Six of these go into every puller, 300,000 a year. They work in pairs, one on each side, and join the hub to a jaw so that the jaw can swing in and out.

Take the hub's pivot as datum. The jaw's pivot is 28.5 mm away. The lug at one end and the jaw at the other are both 7 mm thick.

At each pivot an M5 bolt passes through link, middle piece and link. From under its head it has 11 mm of plain 5 mm shank, and full thread from 11.8 mm. The nut must clamp the stack before it runs out of thread, and the shank must reach into the far link.

Toward the screw, the hub's boss and fillets come to within 8.5 mm of the hub's pivot, and the link has to swing past them.

A pair pulls with up to 4.5 kN, in tension only. The tool is cheap and lives in damp, oily toolboxes.

A flat strap with two holes is all that pure tension needs, and at 300,000 a year a progressive die makes it in one pass. I use S355 strip, tumbled and zinc plated.

The bolt sets the thickness. The stack must exceed 11.8 mm for the nut to clamp, so each link needs more than 2.4 mm. At 2.5 mm the stack is 12 mm and the shank still reaches 1.5 mm into the far link. The bearing stress there is 2,250 / (5 × 1.5) = 300 MPa, under the steel's 355.

The width is 12 mm with full round ends. That leaves 3.35 mm of metal beside each 5.3 mm hole and a stress of 2,250 / (6.7 × 2.5) = 134 MPa. The 6 mm end radius passes the hub's fillets with 2.5 mm to spare. The holes give 0.3 mm of play on the shank and are over twice the thickness, so the piercing punches are sturdy.

CAD program (FreeCAD, mm):

```python
"""Link. The origin is midway between the pivots, 14.25 mm from the hub's, on one face."""

import FreeCAD as App
import Part
from FreeCAD import Vector

LINK_SPAN, LINK_W, LINK_T = 28.5, 12, 2.5
PIVOT_HOLE_D = 5.3  # ISO 273 fine

x, r = LINK_SPAN / 2, LINK_W / 2
outline = Part.Wire([
    Part.LineSegment(Vector(-x, -r, 0), Vector(x, -r, 0)).toShape(),
    Part.Arc(Vector(x, -r, 0), Vector(x + r, 0, 0), Vector(x, r, 0)).toShape(),
    Part.LineSegment(Vector(x, r, 0), Vector(-x, r, 0)).toShape(),
    Part.Arc(Vector(-x, r, 0), Vector(-x - r, 0, 0), Vector(-x, -r, 0)).toShape(),
])
result = Part.Face(outline).extrude(Vector(0, 0, LINK_T))

for px in (-x, x):
    result = result.cut(Part.makeCylinder(PIVOT_HOLE_D / 2, LINK_T + 2, Vector(px, 0, -1)))

Part.show(result)
```
